A motor's torque leaves through this piece, which also turns the encoder. Positions run from the flange face, positive outward.

- Coupling: 8 mm bore for an h6 shaft, with a set screw; the end stands at +21
- Bearings: bore 10 mm, width 8; front from -4.8 to -12.8, rear from -61.8 to -69.8; both are pressed on against stops
- Rotor cores and ring magnets: from -13.8 to -59.8; core bore 12.02 mm with a flat 5.31 mm from the axis, 42 mm of core length in all; bonded, pushed on from the front against a stop
- The magnets are magnetised along the axis, and flux must not leak through their bore
- Encoder hub: bore 6 mm, stops at -86.9, ends at -93, held by a set screw
- Loads: 75 N sideways at +20; 2 N m; 2,000 rpm
- 20,000 a year

A magnetic steel would short-circuit the ring magnets, so I choose austenitic stainless 303, which also cuts freely. The shaft is turned from bar, its flats are milled and its seats ground.

Diameters fall away on both sides of a 14 mm collar, so everything slides on from its own end. The cores stop on the collar, and the rear bearing on its other side. The 12 mm core seat runs on to -12.8 and gives the front bearing its shoulder. Journals are 10.01 mm for a press fit.

The weakest place is the end of the 8 mm part, at -4.6: 75 N x 24.6 mm / 50.3 mm³ = 37 MPa in bending and 2,000 N mm / 100.5 mm³ = 20 MPa in torsion, together √(37² + 3 x 20²) = 51 MPa. The 0.2 mm corner there about doubles this, which is still under half of the 240 MPa or so at which 303 yields. The core bond sees only 0.2 MPa from 2 N m.

Three flats face the same way: 15 mm long for the coupling, one along the cores to key them, and 5 mm long for the hub's set screw. The hub slides on a 5.98 mm stub and stops on the shoulder of an 8.5 mm neck.

CAD program (build123d, mm):

```python
"""Shaft."""

import math
from build123d import *

FRONT_L = 11
STACK_L = 51
REAR_L = 14
SPIGOT_H = 1.8
SMALL_LEAD = 0.3
BEARING_W = 8
FRONT_SEAT_Z = -3.5
SHIM_T = 0.5
WAVE_HIGH = 0.8
POST_H = 6
SHAFT_D = 8  # h6
SHAFT_OUT = 21
FLAT_L, FLAT_DEEP = 15, 0.5
SHAFT_CHAMFER = 0.5
JOURNAL_D = 10.01  # m5
JOURNAL_OVER = 0.2  # stands out beyond each bearing
CORE_SEAT_D = 12
CORE_FLAT = 5.3  # from the axis; keys the rotor laminations
COLLAR_D, COLLAR_L = 14, 2  # between the cores and the rear bearing
ROTOR_GAP_Z = 0.4  # from the cores to the rear cap's spigot
NECK_D = 8.5  # its shoulder places the encoder hub
STUB_D, STUB_FLAT_L = 5.98, 5  # carries the encoder hub
HUB_BORE = 6
HUB_L = 4.5
HUB_FLANGE_T = 1
HUB_PILOT_H = 0.6
DISC_T = 0.3
SENSOR_H = 1.6
SENSOR_GAP = 2
BOARD_T = 1.6
STACK_TOP = -FRONT_L
STACK_END = STACK_TOP - STACK_L
REAR_Z = STACK_END - REAR_L
ROTOR_END = STACK_END + SPIGOT_H + ROTOR_GAP_Z
FRONT_BEARING_Z = FRONT_SEAT_Z - SHIM_T - WAVE_HIGH - BEARING_W
REAR_SEAT_Z = ROTOR_END - COLLAR_L - BEARING_W
READER_Z = REAR_Z - POST_H
DISC_Z = READER_Z - BOARD_T - SENSOR_H - SENSOR_GAP
HUB_SEAT_Z = DISC_Z - DISC_T + HUB_PILOT_H
SHAFT_END = DISC_Z - DISC_T - HUB_FLANGE_T - HUB_L
SHAFT_SHOULDERS = (SHAFT_OUT, FRONT_BEARING_Z + BEARING_W + JOURNAL_OVER, FRONT_BEARING_Z, ROTOR_END, ROTOR_END - COLLAR_L, REAR_SEAT_Z - JOURNAL_OVER, HUB_SEAT_Z, SHAFT_END)
SHAFT_STEPS = list(zip((SHAFT_D, JOURNAL_D, CORE_SEAT_D, COLLAR_D, JOURNAL_D, NECK_D, STUB_D), SHAFT_SHOULDERS, SHAFT_SHOULDERS[1:]))


def bent(points, radii):
    """Lines and arcs through the points; the first and the last are ends."""
    points, edges = [Vector(p) for p in points], []
    here = points[0]
    for before, corner, after, radius in zip(points, points[1:], points[2:], radii):
        a, b = (before - corner).normalized(), (after - corner).normalized()
        half = math.radians(a.get_angle(b)) / 2
        start = corner + a * (radius / math.tan(half))
        if (start - here).length > 1e-6:
            edges.append(Edge.make_line(here, start))
        here = corner + b * (radius / math.tan(half))
        if radius:
            edges.append(Edge.make_three_point_arc(start, corner + (a + b).normalized() * (radius / math.sin(half) - radius), here))
    return edges + ([Edge.make_line(here, points[-1])] if (points[-1] - here).length > 1e-6 else [])


def outline(corners):
    """A face from corners (x, y) or (x, y, radius)."""
    points = [Vector(c[0], c[1]) for c in corners]
    radii = [c[2] if len(c) > 2 else 0 for c in corners]
    edges = bent([points[-1], *points, points[0]], radii)
    a, b = edges[-1] @ 0, edges[0] @ 1
    face = Face(Wire(edges[1:-1] + ([Edge.make_line(a, b)] if (a - b).length > 1e-6 else [])))
    return face if face.normal_at().Z > 0 else -face


def block(x0, x1, y0, y1, z0, z1):
    return Solid.make_box(x1 - x0, y1 - y0, z1 - z0, Plane((x0, y0, z0)))


def spun(corners):
    """The solid of a section of (radius, z) corners about the z axis."""
    return Solid.revolve(Plane.XZ * outline(corners), 360, Axis.Z)


SHAFT_FLATS = [(SHAFT_D / 2 - FLAT_DEEP, SHAFT_OUT - FLAT_L, SHAFT_OUT), (CORE_FLAT, ROTOR_END, FRONT_BEARING_Z), (HUB_BORE / 2 - FLAT_DEEP, SHAFT_END, SHAFT_END + STUB_FLAT_L)]


def shaft_section():
    """Radius and z from the tip to the rear end. Every step has a lead-in; the corner that the first core lies in is ground square."""
    points = []
    for d, z0, z1 in SHAFT_STEPS:
        r, c = d / 2, SHAFT_CHAMFER if d == SHAFT_D else SMALL_LEAD
        points += [(r - c, z0), (r, z0 - c)] if z0 >= ROTOR_END else [(r, z0, 0.2)]
        points += [(r, z1 + c), (r - c, z1)] if z1 < ROTOR_END else [(r, z1, 0 if d == CORE_SEAT_D else 0.2)]
    return points


with BuildPart() as shaft:
    add(spun([(0, SHAFT_OUT), *shaft_section(), (0, SHAFT_END)]))
    for at, z0, z1 in SHAFT_FLATS:
        add(block(-CORE_SEAT_D, CORE_SEAT_D, -CORE_SEAT_D, -at, z0, z1), mode=Mode.SUBTRACT)

result = shaft.part
```
